- Closes one open end of a squeegee's suction channel, so that air comes in only through notches in the front blade and carries the water with it.
- Datum: the floor, at the end of the squeegee.
- Channel: two rubber blades with inner faces 32 mm apart, under a flat aluminium bar whose underside is 18 mm up. The seal is glued to that underside.
- At work the blades fold and the bar sinks by 2 mm.
- The nearest notch begins 44 mm in from the end.
- It slides over wet tiles and joints at 0.5 m/s, under the light suction of a fan.
- 2,000 a year.

The opening is 32 × 18 mm when the blades stand straight, and the seal is as high, down to the floor. As the bar sinks by 2 mm, the seal has to give 2 in 18, or 11 per cent. Solid rubber would prop up the bar and take pressure off the blades, so I choose soft foam, with closed cells that let neither air nor water through.

An upright block 32 mm wide wouldn't close the channel at work. A blade 18 mm long under a bar only 16 mm up bends back by about 7 mm at the floor: the front blade would lean on the block, and the rear one would leave it and let air in. So the block's front and rear edges lean too, with the foot 7 mm further back than the top, and it is 36 mm wide, to press on both blades. Between them it gives 4 in 36, again 11 per cent. The blades bend in a curve: halfway down they have gone back only about 2 mm, and a straight edge 3.5, so 1 mm more on each side would leave a gap at the front blade, and 2 mm closes it. With the squeegee raised, the blades stand straight: the foot then pushes the rear one back and stands clear of the front one, which does no harm, as no water is taken up.

It is 10 mm thick along the squeegee. That is enough for the block to stand up against drag and suction without folding under, and it stays 34 mm away from the first notch. The corners are rounded by 1 mm.

The block is cut from 10 mm sheet with a rule die. It is the same for both ends, but it is turned over for the other end, so that its foot points back at both. Foam wears quickly on tiles; the seal is a consumable, and its life is to be tested.

The model, in CadQuery:

```python
"""End seal. It closes the gap between the blades, so that the air comes in through the notches.

It is drawn lying down, for the left end: x runs back across the channel from its middle, y up from the floor, and z outward along the squeegee, which ends at z = 10. For the right end it is turned over, so that its foot points back there too.
"""

import cadquery as cq

CARRIER_FOOT_Z = 30
SQUEEGEE_W = 32
SQUEEGEE_T = 12
END_SEAL_T = 10
END_SEAL_LEAN = 7  # at work the blades bend back so far at the floor
END_SEAL_SQUEEZE = 2  # wider by so much on each side, to stay on the front blade's curve

half, high = SQUEEGEE_W / 2 + END_SEAL_SQUEEZE, CARRIER_FOOT_Z - SQUEEGEE_T

seal = (
    cq.Workplane("XY")
    .polyline([(END_SEAL_LEAN - half, 0), (END_SEAL_LEAN + half, 0), (half, high), (-half, high)])
    .close()
    .extrude(END_SEAL_T)
    .edges("|Z")
    .fillet(1)
)

result = seal
```
